- Carries the crank-side end of a gear shaft in the steel wall of a hand winch, and keeps the gear beside it off the wall.
- Datum: the floor of a round recess in the wall's inner side, 24 mm across at the floor. From there a 20.0 mm hole runs outward through 3.5 mm of steel.
- The shaft's journal is 13.9 mm and should run with about 0.1 mm of play.
- The gear's end face turns 5.7 mm inboard of the recess floor.
- Radial load: 5.1 kN at the rated pull, which is occasional and at hand speed.
- Outdoors, and nobody will oil it.
- 100,000 a year, two to a winch.

With no oiling in service, the bush has to bring its own oil, so it is pressed and sintered from steel powder and soaked. That also suits 100,000 a year, as long as the shape has no undercut.

The wall alone gives 3.5 mm of bearing. A 5.5 mm flange in the recess brings the bore to 9 mm, and the load to 5,100 / (14 × 8.5), about 43 MPa after the end chamfer. That is high, but only at hand speed. The flange is 23.5 mm across to drop into the recess, and its face stops 0.2 mm short of the gear.

The seat is 20.06 mm for a press fit in the 20.0 mm hole. The bore is drawn at 14.08 mm, as if pressing closed it by 0.08 mm. It closes by about the 0.06 mm of interference at most, and only in the 3.5 mm held by the wall. So it ends near 14.02 mm there and stays near 14.08 mm in the flange, and the journal has 0.12 to 0.18 mm of play where about 0.1 mm is wanted. The bore must be brought down to 14.03 mm before the bush is made, which leaves 0.07 to 0.13 mm. A 0.5 mm chamfer leads it into the wall.

The part in OpenSCAD (millimetres):

```openscad
// Near bush, along z from its face at the gear outward; the recess floor is at z = 5.5.

$fn = 96;

WALL = 3.5;
SEAT_D = 20;
JOURNAL_D = 14;
BUSH_D = SEAT_D + 0.06;
BUSH_FLANGE_D = 23.5;
BUSH_FLANGE_T = 5.5;
BUSH_CLOSURE = 0.08;  // allowed for the bore's closing as the bush is pressed in; it closes by about 0.06 at most
NEAR_BORE = JOURNAL_D + BUSH_CLOSURE;
CHAMFER = 0.5;

module bush(bore, seat) {
    top = BUSH_FLANGE_T + WALL;
    rotate_extrude()
        polygon([
            [bore / 2, 0],
            [BUSH_FLANGE_D / 2, 0],
            [BUSH_FLANGE_D / 2, BUSH_FLANGE_T],
            [seat / 2, BUSH_FLANGE_T],
            [seat / 2, top - CHAMFER],
            [seat / 2 - CHAMFER, top],
            [bore / 2 + CHAMFER, top],
            [bore / 2, top - CHAMFER]
        ]);
}

bush(bore = NEAR_BORE, seat = BUSH_D);
```
